Four of these join the plastic roof of a food cabinet to its acrylic end panels, 4,000 a year. The panel is 4 mm thick and upright. The roof is 3.2 mm thick, and its underside lies 12.8 mm above the panel's top edge.

On the panel the screw hole is 23 mm below the roof's underside; on the roof it is 23 mm in from the panel's inner face. Both screws are M4 x 8 and go in from outside, where the fitter can't reach behind to hold a nut. The roof comes off for cleaning.

Someone will rest a tray on the roof, so allow 50 N shared by the four. Dishes pass below: stay within 40 mm of the corner between roof and panel. Steam from hot food reaches it.

A plain angle joins two faces at right angles, and the blind screws call for fixed threads. I laser cut a strip of 2 mm galvanised steel, 24 wide, and bend it once with a 2 mm inside radius. Both legs are 32 mm, inside the 40 allowed. The zinc coat deals with the steam.

Each leg has a 5.4 mm hole, 23 mm from the outer corner, for a pressed-in M4 nut. The nuts stay with the bracket, so the roof can come off often without wearing threads in plastic.

A quarter of 50 N is 12.5 N. It acts about 22 mm from the upright leg and makes 0.275 N m. The weakest place is across the nut's hole in that leg, where 18.6 mm of width is left and the modulus is 12.4 mm³. That gives 22 MPa, so 2 mm is ample. The burrs are tumbled off, because hands come near when the cabinet is wiped.

The model, in build123d:

```python
"""Roof bracket. The panel lies at y = 0, the roof on z = 0."""

from build123d import *

CLINCH_HOLE = 5.4  # for self-clinching nuts M4
THIN_T = 2
ROOF_BRACKET_W = 24
ROOF_BRACKET_LEG = 32
ROOF_SCREW_OFF = 23
UP = (0, 0, 1)
BACK = (0, 1, 0)


def at(origin, way=UP, x=None):
    """A place whose z points along way."""
    return Location(Plane(origin, x_dir=x, z_dir=way))


def bent(points, thickness, radius, plane):
    """The side view of a bent strip, from the corners of its middle line."""
    points = [Vector(p) for p in points]
    ways = [(b - a).normalized() for a, b in zip(points, points[1:])]
    turns = list(zip(ways[:1] + ways, ways + ways[-1:]))
    mitres = [Vector(-(a + b).Y, (a + b).X) * (thickness / 2 / (1 + a.dot(b))) for a, b in turns]
    with BuildSketch(plane) as strip:
        Polygon(*[p - m for p, m in zip(points, mitres)], *[p + m for p, m in zip(points, mitres)][::-1], align=None)
        for p, m, (a, b) in list(zip(points, mitres, turns))[1:-1]:
            inward = m if a.cross(b).Z > 0 else -m
            fillet(strip.vertices().sort_by_distance(p + inward)[0], radius)
            fillet(strip.vertices().sort_by_distance(p - inward)[0], radius + thickness)
    return strip.sketch


t, leg = THIN_T, ROOF_BRACKET_LEG
with BuildPart() as bracket:
    extrude(bent([(t / 2, -leg), (t / 2, -t / 2), (leg, -t / 2)], t, t, Plane.YZ), amount=ROOF_BRACKET_W / 2, both=True)
    with Locations((0, ROOF_SCREW_OFF, 0), at((0, 0, -ROOF_SCREW_OFF), BACK)):
        Hole(CLINCH_HOLE / 2, 2 * t)

result = bracket.part
```
